The top lid of a floor scrubber robot opens by 75° on two arms, and this one hangs on a pin through a flanged bush of 10 mm outside diameter, beside an upright steel post. From the pin's axis, the lid's two screw bosses for 4.2 mm tapping screws lie 98 mm ahead and 7 up, and 232 ahead and 27 down, both 22 mm inboard of the post's face, their axes leaning 36° forward from upright; a 150 N gas stay on an M5 pin acts 2.4 ahead and 28 down, at a lever of up to 28 mm. The fixed rear housing has an edge 36 ahead and 32 up that must be cleared in every position, a stop screw's head, 8.5 mm across, waits 16 ahead and 18 up, hands reach in here, and 1,200 are needed a year.

The pin lies behind the housing's edge, so a straight arm would hit it on opening. The arm is a gooseneck: its leg runs down and forward from the pin, then turns up towards the lid. At the bend its inner side is about 60 mm from the pin, while the edge is only √(36² + 32²) = 48 mm away.

I cut it from 3.04 mm S235 by laser. The stay's 150 N × 28 mm = 4.2 N m is small for a leg some 20 mm wide. Two flanges, 24 mm wide, are bent inboard to lie square to the bosses' axes, with 4.8 mm holes for the screws.

The pin's hole is reamed to 10 mm for the bush, and a 5.2 mm hole takes the stay's pin. At 75° the leg's straight edge lands on the stop screw, so the stay is not the end stop. Tumbling breaks the edges for the hands.

CAD program (build123d, mm):

```python
"""Left hinge arm. A gooseneck that swings round the rear housing's front edge, and runs on under the lid to a second boss.

The origin is the robot's, on the floor midway between its drive wheels; ahead is -y and up is +z.
The pin's axis lies at y = 14, z = 1030, and the post's face at x = 150.
"""

import math
from build123d import *

X, Y, Z = Vector(1, 0, 0), Vector(0, 1, 0), Vector(0, 0, 1)
SIDES = (1, -1)  # left, right
SHEET = 3.04
PIN_HOLE = {5: 5.2, 6: 6.2, 8: 8.2}  # close holes for shoulder screws


def turned(way, degrees, about):
    return Vector(way).rotate(Axis((0, 0, 0), about), degrees)


def seat(at, way, across=None):
    """A place whose z points along way: for a screw, from the work to its head."""
    return Plane(Vector(at), x_dir=across, z_dir=Vector(way)).location


def rod(at, way, d, length, d2=None):
    """A round body from a point along a direction; with d2 a cone."""
    base = Plane(Vector(at), z_dir=Vector(way))
    return Solid.make_cone(d / 2, d2 / 2, length, base) if d2 else Solid.make_cylinder(d / 2, length, base)


def outline(plane, corners, r=0, grow=0):
    """A flat face through corners (u, v) or (u, v, radius); r rounds those without a radius of their own."""
    points = [Vector(c[0], c[1]) for c in corners]
    clockwise = sum(a.cross(b).Z for a, b in zip(points, [*points[1:], points[0]])) < 0
    face = Face(Wire.make_polygon(points[::-1] if clockwise else points))
    for c in corners:
        if radius := c[2] if len(c) > 2 else r:
            face = face.fillet_2d(radius, [face.vertices().sort_by_distance((c[0], c[1], 0))[0]])
    if grow:
        face = Face(face.outer_wire().offset_2d(grow, kind=Kind.INTERSECTION))
    return plane * (face if face.normal_at().Z > 0 else -face)


def prism(plane, corners, length, r=0, grow=0):
    return Solid.extrude(outline(plane, corners, r, grow), plane.z_dir * length)


def bent(plane, points, t, width, inside=None):
    """A bent sheet: points follow one face, the metal lies to their left, and inside radii are one thickness unless given."""
    p, inside = [Vector(*q) for q in points], inside or t
    ways = [(b - a).normalized() for a, b in zip(p, p[1:])]
    pairs = list(zip([ways[0], *ways], [*ways, ways[-1]]))
    far = [q + Z.cross(a + b) * (t / (1 + a.dot(b))) for q, (a, b) in zip(p, pairs)]
    radii = [(0, 0) if a == b else (inside + t, inside) if a.cross(b).Z > 0 else (inside, inside + t) for a, b in pairs]
    corners = [(q.X, q.Y, r[0]) for q, r in zip(p, radii)] + [(q.X, q.Y, r[1]) for q, r in zip(far, radii)][::-1]
    return prism(plane, corners, width)


def holes(places, d, depth, start=0):
    """Round holes that run from each place against its z."""
    return [place * Solid.make_cylinder(d / 2, depth, Plane((0, 0, -start), z_dir=-Z)) for place in places]


LID_TILT = 36
LID_PULL = turned(Z, LID_TILT, X)
HINGE_X = 150
LID_BOSSES = [seat((s * (HINGE_X - 22), y, z), -LID_PULL) for s in SIDES for y, z in ((-84, 1037), (-218, 1003))]
END_PLAY = 0.6


def flange(place, width, height, t, back=12, inside=None):
    """A flange bent up by 90 degrees. The place lies on the sheet's underside, in the flange's outer face; x points outward and z up."""
    return place * bent(Plane.XZ.offset(-width / 2), [(-back, 0), (0, 0), (0, height)], t, width, inside)


LID_PIVOT = Vector(0, 14, 1030)


def about_pivot(r, degrees):
    return (LID_PIVOT.Y + r * math.cos(math.radians(degrees)), LID_PIVOT.Z + r * math.sin(math.radians(degrees)))


LEG = 240
STAY_HEAD = about_pivot(28, 265)  # the stay's lever is 14 with the lid shut, so that it stays shut, and 26 with it open
ARM_X = HINGE_X - 1 - END_PLAY - SHEET

tabs, along = [p.position for p in LID_BOSSES[:2]], turned(LID_PULL, 90, X)
root = lambda k, v, back=8: tuple(tabs[k] - LID_PULL * back + along * v)[1:]
leg = lambda r, side: tuple(Vector(0, *about_pivot(r, LEG)) + turned(Y, LEG + 90, X) * side)[1:]
edge = [
    (*leg(-10, 11), 8), (*leg(-10, -9), 8), leg(60, -9), about_pivot(62, 212), about_pivot(66, 192), root(0, -12), root(0, 20), root(1, -12),
    root(1, 12), (*root(1, 12, 20), 4),
    (*root(0, 20, 32), 20), (*about_pivot(94, 218), 10), (*leg(76, 13), 10), (*leg(26, 21), 10),
]
with BuildPart() as arm:
    add(prism(Plane.YZ.offset(ARM_X), edge, SHEET))
    add([flange(seat((ARM_X + SHEET, tab.Y, tab.Z), -X, LID_PULL), 24, 30, SHEET) for tab in tabs])
    add([rod((ARM_X, y, z), X, d, SHEET) for (y, z), d in (((LID_PIVOT.Y, LID_PIVOT.Z), 10), (STAY_HEAD, PIN_HOLE[5]))]
        + holes(LID_BOSSES, 4.8, 8, -5), mode=Mode.SUBTRACT)

result = arm.part
```
